- Four of these on a carrier hold upright M16 jack screws, 100 long. Each screw presses up against a fixed ear, and so lowers the carrier by up to 20 mm.
- Datum: the carrier's side plate, outer face, and its middle.
- The ear is 15 thick, 135 to 150 from the middle, and its flat lower edge reaches about 31 out from the face.
- With the carrier at its highest, the ear's edge is 65 above this part's top.
- A funnel's tab lies against the same face, at this part's height up to 112 from the middle.
- Load: up to 8 kN along the screw, when one clip pusher works alone.
- The screw is turned from below.
- 288 a year.

At the lowest setting the screw has moved 20 mm out of the block, and thread must still be left. The 100 mm screw then ends 10 mm inside a block 25 thick, so 15 mm stay engaged, enough for 8 kN on M16.

The screw's axis is 19.5 out from the side plate and 145 from the middle, under the ear. The block is 56 long and stands 37.5 out, with its outer corners cut off. It begins 117 from the middle, so it clears the funnel's tab.

At the weld, 8 kN x 19.5 mm loads a section of 56 x 25 with about 27 MPa. S355 plate cut by laser and tapped through does this without any milling, and the flat back gives a long weld on the side plate.

The model, in build123d:

```python
"""Jack block. X counts from the carrier's centre line, so the side plate's outer face lies at x = 68.5; Y counts from that plate's middle."""

from build123d import *

T15 = 15
T25 = 25
END_PLAY = 0.5
CHEEK_IN = 38
CHEEK_OUT = CHEEK_IN + T15
CARRIER_IN = CHEEK_OUT + END_PLAY
CARRIER_OUT = CARRIER_IN + T15
JACK_AT = (88, 145)


def outline(*corners):
    """A polygon through corners (x, y) or (x, y, radius)."""
    with BuildSketch() as sketch:
        Polygon(*[c[:2] for c in corners], align=None)
        for x, y, radius in (c for c in corners if len(c) == 3):
            fillet(sketch.vertices().sort_by_distance((x, y, 0))[0], radius)
    return sketch.sketch


def holes(diameter, places):
    with BuildSketch() as sketch:
        with Locations(*places):
            Circle(diameter / 2)
    return sketch.sketch


CUT = Mode.SUBTRACT


def plate(shape, thickness, *cutouts):
    """A flat plate from z = 0 up, less its holes and windows."""
    with BuildPart() as part:
        with BuildSketch():
            add(shape)
            for cutout in cutouts:
                add(cutout, mode=CUT)
        extrude(amount=thickness)
    return part.part


x, y = JACK_AT

result = plate(outline((CARRIER_OUT, y - 28), (x + 6, y - 28), (x + 18, y - 14), (x + 18, y + 14), (x + 6, y + 28), (CARRIER_OUT, y + 28)), T25, holes(16, [JACK_AT]))
```
